Please design the mount for a motor drive in a sealed hull. It must also get the drive's heat out, since there is no air exchange. A robot has four, so 160 a year.

The mount goes on the inside of a 3 mm steel end wall. Datum: a point on the wall's inner face. M8 screws come through the wall at (±98, 0) and (0, 78) mm and take nuts inside. The drive is 150 wide and 90 high, with its middle at (0, 12). It weighs 650 g and has a 5 mm flange with M5 screws, 12 long, at (±68, 12 ± 35).

The flat of the wall runs from 66 below to 141 above the datum. The hull's side is 115 away on one hand; the nuts of sockets and a switch start at 117 on the other.

In ordinary duty a drive gives off about 10 W. Outside air reaches 45 °C; count on 12 W/m²K at the wall.

If only the wall right behind the drive gave off heat, its 0.0135 m² would run 10 / (12 x 0.0135) = 62 K over the air. But 3 mm steel, at 50 W/mK, carries heat some √(50 x 0.003 / 12) = 0.11 m sideways, which is further than the free flat reaches around the drive. That flat, 207 x 232 mm or 0.048 m², would run 10 / (12 x 0.048) = 17 K over the air at best, and about 20 K with the drop along the steel. So in ordinary duty the drive could do without a larger footprint.

An aluminium plate, 222 wide and 140 high with its upper corners cut away, covers 0.028 m². Even without counting the wall around it, the rise is only about 30 K, so 75 °C on the hottest day. With the wall counted, the plate saves just a kelvin or two; I keep it for the drive's threads, and because its 0.6 kg soaks up short peaks. Long climbs give off more and need a test.

I laser it from 6061-T6, 8 mm thick. The thickness carries heat sideways and gives the M5 screws their thread: 12 - 5 = 7 mm engaged, with no nuts behind the plate to hold it off the wall. The plate stays flat and bare for good contact.

The three 9 mm holes lie outside the drive's outline, so the nuts can be turned with the drive in place. The plate's edge clears the hull's side by 4 mm.

The model, in CadQuery:

```python
"""Spreader. Leads a drive's heat into the end wall."""

import cadquery as cq

CLEAR = {3: 3.4, 4: 4.5, 5: 5.5, 6: 6.6, 8: 9, 10: 11}
SPREADER_SCREWS = [(-98, 0), (98, 0), (0, 78)]
SPREADER_T = 8
SPREADER = (222, 130, 30)
DRIVE_UP = 12
DRIVE_SCREWS = [(x, DRIVE_UP + y) for x in (-68, 68) for y in (-35, 35)]


wide, high, up = SPREADER
top, bottom = up + high / 2, up - high / 2 - 10

spreader = (
    cq.Workplane("XY")
    .polyline([
        (-wide / 2, bottom),
        (wide / 2, bottom),
        (wide / 2, up + 10),
        (wide / 4, top),
        (-wide / 4, top),
        (-wide / 2, up + 10),
    ])
    .close()
    .extrude(SPREADER_T)
    .edges("|Z and (not <Y)").fillet(20)
    .edges("|Z and <Y").fillet(10)
    .faces(">Z").workplane(origin=(0, 0, 0))
    .pushPoints(SPREADER_SCREWS).hole(CLEAR[8])
    .pushPoints(DRIVE_SCREWS).hole(5)
)

result = spreader
```
